A copper blade must be pressed against two fixed contacts with about 20 N at each end. This spring does it from behind, inside a pocket of an insulating rotor.

Take the pocket's back wall as datum, and the blade's middle as centre. The blade's outer face lies 2.9 mm in front of the wall, is 12 mm wide and flat to 12.5 mm each way. It moves another 0.25 mm away when the switch opens, and must stay pressed. The pocket is 12.15 mm wide.

A round pip on the wall, 2.7 mm across and 0.35 mm high, is there to keep the spring from sliding out. The spring is pushed in lengthwise after the blade. It works warm, beside a conductor carrying 50 A, for 20,000 operations. We use 300,000 a year.

I use a leaf of 301 spring strip, 0.4 × 11 mm, which slides into the narrow space and presses both ends at once. A progressive die makes it.

The middle is flat for about 3.2 mm each way and lies on the wall. Two legs slope at 16° across 2.5 mm and end in short feet, 28 mm apart over the tips. They touch the blade about 12.5 mm from its centre, at the end of its flat.

The shape shown is the fitted one. The die bends each leg 6° further, so fitting deflects it by 0.9 mm. As the flat middle bends too, that gives about 21 N a leg and 21 × 9.3/0.293 = 670 MPa in the strip. The 0.25 mm of blade travel uses up only part of the deflection.

An embossed pit, 0.4 mm deep, snaps over the pip. It is not pierced, so no hole weakens the most stressed part of the leaf.

The part in CadQuery (millimetres):

```python
"""Contact spring. The pocket's back wall is at x = 0.4, and the blade lies toward -x; z = 0 is the blade's middle."""

from math import cos, radians, sin, tan
import cadquery as cq

BAR_T = 3
POCKET_X = 8
BLADE_T = 2
JOGGLE = 1
SPOT_H = 0.6
BLADE_X = BAR_T / 2 + SPOT_H + JOGGLE
LEAF_W, LEAF_T, LEAF_CORNER, PIT_D, PIT_H = 11, 0.4, 0.5, 3, 0.4
LEAF = dict(t=LEAF_T, flat=3.5, drop=POCKET_X - BLADE_X - BLADE_T - LEAF_T, angle=16, radius=2, tip=14,
            embosses=[(0, 0, PIT_D, PIT_H)])


def hat_strip(width, corner, t, flat, drop, angle, radius, tip, embosses):
    """A strip along z; its middle lies on x = 0 to t. Both ends are joggled, and the embosses (x, z, top, height) raised, toward -x."""
    slope = radians(angle)
    foot = flat + drop / tan(slope)
    high_x, low_x = t / 2, t / 2 - drop
    # each bend starts and ends this far from its corner
    run = (radius + t / 2) * tan(slope / 2)
    dx, dz = run * sin(slope), run * cos(slope)
    middle = (
        cq.Workplane("XZ")
        .moveTo(low_x, -tip)
        .lineTo(low_x, -foot - run)
        .tangentArcPoint((low_x + dx, -foot + dz), relative=False)
        .lineTo(high_x - dx, -flat - dz)
        .tangentArcPoint((high_x, -flat + run), relative=False)
        .lineTo(high_x, flat - run)
        .tangentArcPoint((high_x - dx, flat + dz), relative=False)
        .lineTo(low_x + dx, foot - dz)
        .tangentArcPoint((low_x, foot + run), relative=False)
        .lineTo(low_x, tip)
        .wire()
    )
    strip = (
        cq.Workplane("XY", origin=(low_x, 0, -tip))
        .rect(t, width)
        .sweep(middle.val())
        .edges("|X and (<Z or >Z)")
        .fillet(corner)
    )
    for x, z, top, high in embosses:
        boss = cq.Solid.makeCone(top / 2, top / 2 + high, high, cq.Vector(x - high, 0, z), cq.Vector(1, 0, 0))
        strip = strip.union(cq.Workplane(obj=boss)).cut(cq.Workplane(obj=boss.translate(cq.Vector(t, 0, 0))))
    return strip


result = hat_strip(LEAF_W, LEAF_CORNER, **LEAF)
```
